A cargo drone's nose wheel is steered by a servo through a short link. This part carries the servo. Datum: the steering axis, on the centre line.

- Servo: body 40 x 20 mm, shaft 79 mm aft of the axis and 10 mm from the body's rear end. Its lugs take four M3 screws, 34.7 mm ahead of the shaft and 14.7 mm behind it, 5 mm to each side. The body hangs 26 mm below the lugs.
- The link runs 15.5 mm above the underside of the lugs. It pulls or pushes with up to 100 N, fore and aft.
- Two upright plywood webs, 4 mm thick, stand 30 mm to each side. Their level top edges lie 19.6 mm below the link.
- A 4 mm plywood bulkhead has its front face 198 mm aft. Screw heads reach 25 mm aft of the axis.
- Dry interior. Twenty a year.

The heights settle the thickness. From the webs' edges to the link there are 19.6 mm, and the servo uses 15.5, so a 4 mm sheet and its glue line fit. Plywood bonds to the plywood webs and can be laser-cut in one pass, with the four 3.2 mm screw holes drilled afterwards.

The shelf is 64 mm wide, flush with the webs' outer faces, so both glue lines run its full length. It starts 34 mm aft of the axis, clear of the screw heads. At the rear a 40 mm wide tenon goes through the bulkhead, and with the webs' glue it takes the link's 100 N.

The servo drops through an opening of 40.4 x 20.6 mm until its lugs rest on the wood. Behind it a 66 x 40 mm window with 12 mm corners saves mass. It leaves a 12 mm strip along each side, and the webs stand under these strips.

CAD program (build123d, mm):

```python
"""Steering shelf. X runs aft, with the steering axis at X = 280; Z = 0 is the top face, on which the servo's lugs rest."""

from build123d import *

FRAME_PLY = 4
BOND = 0.1  # glue line
BAY_FRAME_X = 480
LINK = 79
SERVO = (40, 20, 36, 10, 10)  # length, thickness, height, shaft from the end, tabs below the top
SERVO_SCREWS = [(x, y) for x in (-34.7, 14.7) for y in (-5, 5)]
NOSE_X = 280
STEERING_SHELF_X = 314
STEERING_TENON = 40
KEEL_WEB_Y = 30


def deck_blank(front, rear, width, front_tenon, rear_tenon):
    """A shelf's outline, with a tenon at each end whose tenon width isn't 0; here only the rear has one."""
    with BuildSketch() as blank:
        with Locations(((front + rear) / 2, 0)):
            Rectangle(rear - front - FRAME_PLY - 2 * BOND, width)
        for x, tenon in ((front + 1, front_tenon), (rear - 1, rear_tenon)):
            if tenon:
                with Locations((x, 0)):
                    Rectangle(FRAME_PLY + 2, tenon)
    return blank.sketch


length, thick, _, shaft, _ = SERVO
with BuildPart() as shelf:
    with BuildSketch():
        add(deck_blank(STEERING_SHELF_X - FRAME_PLY / 2, BAY_FRAME_X, 2 * KEEL_WEB_Y + FRAME_PLY, 0, STEERING_TENON))
        with Locations((NOSE_X + LINK + shaft - length / 2, 0)):
            Rectangle(length + 0.4, thick + 0.6, mode=Mode.SUBTRACT)
        with Locations(*[(NOSE_X + LINK + x, y) for x, y in SERVO_SCREWS]):
            Circle(1.6, mode=Mode.SUBTRACT)
        with Locations((BAY_FRAME_X - 50, 0)):
            RectangleRounded(66, 40, 12, mode=Mode.SUBTRACT)
    extrude(amount=-FRAME_PLY)

result = shelf.part
```
